- Raises and lowers a mower's cutting head by 30 mm and holds it there without power.
- Datum: thrust face of the plastic bracket below; z up, in mm.
- Bracket: hole Ø6.2 under the thrust face, 7.5 deep.
- Nut: acetal, M8 × 1.25, working from z 0 to about 44.
- Upper bearing: plain bush, bore 6, flange underside at z 73, top at z 77.
- Gear: acetal, 4 thick, from z 79 to 83. Bore 6.1 with a flat 2.05 from the axis. It must be held endways and be removable.
- Drive: 0.3 N m, 100 rpm. Thrust 150 N, 300 N at a stop, either way.
- Damp air; 15,000 a year.

The nut fixes the thread, and M8 × 1.25 suits the job: its lead angle is 3.2°, below the friction angle, so the head can't turn the screw back. At 100 rpm the nut moves 2.1 mm/s. The 300 N thrust is only 9 MPa on the core.

At 15,000 a year I turn the blank, with its shoulders and clip groove, from 7.1 mm bar in 304 and roll the thread, which wastes little metal and leaves a smooth flank for the acetal. The gear's flat is milled afterwards.

The thread runs from z 0 to 72.8 between two 6 mm journals. The lower shoulder stands on the thrust face. The upper one lies 0.2 mm under the bush's flange and takes the load when the nut runs against its lower stop. The flat starts at z 79, and its step carries the gear. A groove just above the gear takes a 5 mm retaining clip.

The part in CadQuery (millimetres):

```python
"""Lead screw. M8 between its two journals. The thrust face, z 0 in the brief, lies at z = 112 here."""

import cadquery as cq

CUT_HIGH, CUT_LOW = 60, 30
CUP_Z = (91, 156)
BRIDGE_Z = 186
NUT_Z = (142, CUP_Z[1])
THRUST_Z = NUT_Z[0] + CUT_LOW - CUT_HIGH  # the screw's shoulder stands here, and the nut stops here
GEAR_Z = 191
GEAR_W = 4
LEAD_SCREW_ROWS = [(6, 105.5), (8, THRUST_Z), (6, BRIDGE_Z - 1.2), (6, 198)]


def stepped(rows, ease=0.5):
    """The half section of a shaft from rows (diameter, from z), with a chamfer at each end."""
    steps = [(d / 2, z) for (d, z0), (_, z1) in zip(rows, rows[1:]) for z in (z0, z1)]
    (r0, z0), (r1, z1) = steps[0], steps[-1]
    return [(0, z0), (r0 - ease, z0), (r0, z0 + ease), *steps[1:-1], (r1, z1 - ease), (r1 - ease, z1), (0, z1)]


LEAD_SCREW_FLAT, CLIP_GROOVE = 2, (5, GEAR_Z + GEAR_W + 0.2, 0.8)  # flat from the axis; DIN 6799 5 groove: diameter, z, width

d, z, wide = CLIP_GROOVE
groove = cq.Workplane("XY", origin=(0, 0, z)).circle(10 / 2).circle(d / 2).extrude(wide)
flat = cq.Workplane("XY", origin=(LEAD_SCREW_FLAT, -5, GEAR_Z)).box(
    5 - LEAD_SCREW_FLAT, 10, 210 - GEAR_Z, centered=False
)

screw = (
    cq.Workplane("XZ")
    .polyline(stepped(LEAD_SCREW_ROWS))
    .close()
    .revolve(360, (0, 0, 0), (0, 1, 0))
    .cut(groove)
    .cut(flat)
)

result = screw
```
